Where a lift-out water tank plugs into its docking station, three identical joints carry clean water, used water and air. One seal design must serve all three, so 150,000 a year.

Datum is the joint's axis and the floor it stands on. The floor has a ring groove for the seal, 16.6 mm inside diameter, 19.4 mm outside and 3 mm deep. The groove's inner collar has a 14 mm bore.

The tank's spigot comes straight down, 11 mm in diameter with a bevelled end, and stops 2 mm above the floor. It can be 0.3 mm off centre. The tank's valve starts to open when the spigot's end is 5 mm above the floor, and the joint must be tight by then. The tank's underside comes down to 11.5 mm.

Inside pressure runs from 1.7 kPa of water to 7 kPa of suction. The owner lifts the tank daily, and its own weight must seat it.

A face seal would need the tank pressed down and would leak until it was fully home. A radial lip is tight earlier and lets the spigot slide, so this is a sleeve with an inward lip, pressed in silicone, which stays soft in water.

The foot is 1.7 mm thick in a 1.4 mm groove, so it holds itself without glue. The sleeve rises 10.5 mm and leaves 1 mm under the tank.

From its top the lip slopes inward and down to a 9.2 mm bore, 8 to 8.5 mm above the floor. The spigot stretches it by 0.9 mm a side, three times the possible 0.3 mm offset. When the valve starts to open, the spigot's end is already 3 mm below the lip.

Water pressure from below presses the lip onto the spigot. Suction pulls it the other way, so there the seal depends on its stretch alone. That is the case to test.

The part in CadQuery (millimetres):

```python
"""Water seal. Its foot is squeezed in the groove; its lip grips the tank's spigot before the tank's valve lifts, and follows it off centre."""

import cadquery as cq

WATER_SEAL, SEAL_GROOVE = (9.2, 8.2, 10.5), (16.6, 19.4, 3)  # the lip's bore and height, and the seal's height; the groove's diameters and depth

inner, outer = SEAL_GROOVE[0] / 2 - 0.1, SEAL_GROOVE[1] / 2 + 0.2
lip, edge, top = WATER_SEAL[0] / 2, *WATER_SEAL[1:]
seal = (
    cq.Workplane("XZ")
    .moveTo(inner, 0)
    .lineTo(outer, 0)
    .lineTo(outer, top - 0.5)
    .tangentArcPoint((outer - 0.5, top), relative=False)
    .lineTo(inner - 0.2, top)
    .lineTo(lip, edge + 0.3)
    .lineTo(lip, edge - 0.2)
    .lineTo(lip + 0.6, edge - 0.4)
    .lineTo(inner, top - 1)
    .close()
    .revolve(360, (0, 0, 0), (0, 1, 0))
)

result = seal
```
